- Two of these carry a sealed power supply inside the hood of a washing robot.
- The supply weighs 3 kg. Its 3 mm base flange has four holes for M5, 252 mm apart along the machine and 90 mm across it.
- Each bar spans the two chassis side plates, whose inner faces stand 270 mm apart.
- The supply's underside lies 936 mm above the floor, and its middle 5 mm to the near side of the machine's centre.
- A cover passes below at 915 mm, so no tool reaches the fixings from underneath.
- Worst load: a fitter leaning on one bar with 300 N.
- Damp air, no direct spray.
- Needed: 60 a year.

The screws can only be driven from above, so the bar itself must hold the thread. At 10 mm thick it gives an M5 × 12 screw 9 mm of thread once the supply's 3 mm flange is taken off.

It is a plain strip of S235, 20 mm wide and 270 mm long, laser-cut and welded between the side plates, its top face at 936 mm. The underside is then at 926 mm, 11 mm clear of the cover. The two M5 holes lie 90 mm apart and 5 mm off the middle, because the supply does.

With 300 N at mid-span, and no help counted from the welds, the moment is 300 × 270 / 4 = 20 Nm. On 333 mm³ that makes 61 N/mm², so the supply's own weight hardly matters.

CAD program (build123d, mm):

```python
"""Supply bar.

x runs along the machine from the bar's middle, y across it from the machine's centre to the far side,
z up from the bar's top face, which lies 936 above the floor.
"""

from build123d import *

Z = Vector(0, 0, 1)
CUT = Mode.SUBTRACT
NEAR, FAR = SIDES = (-1, 1)
cheek_y = 135
supply_at = (5, -5, 936)
supply_holes = (252, 90)
supply_bar_t = 10


def at(origin, out=Z, along=None):
    return Location(Plane(origin, x_dir=along, z_dir=out))


def block(x0, x1, y0, y1, z0, z1, mode=Mode.ADD):
    with Locations(((x0 + x1) / 2, (y0 + y1) / 2, (z0 + z1) / 2)):
        Box(abs(x1 - x0), abs(y1 - y0), abs(z1 - z0), mode=mode)


def rods(d, starts, way, length, mode=Mode.ADD):
    with Locations(*[at(s, way) for s in starts]):
        Cylinder(d / 2, length, align=(Align.CENTER, Align.CENTER, Align.MIN), mode=mode)


def holes(d, starts, way, depth):
    rods(d, starts, way, depth, CUT)


with BuildPart() as p:
    block(-10, 10, -cheek_y, cheek_y, -supply_bar_t, 0)
    holes(5, [(0, supply_at[1] + s * supply_holes[1] / 2, 0) for s in SIDES], -Z, supply_bar_t)

result = p.part
```
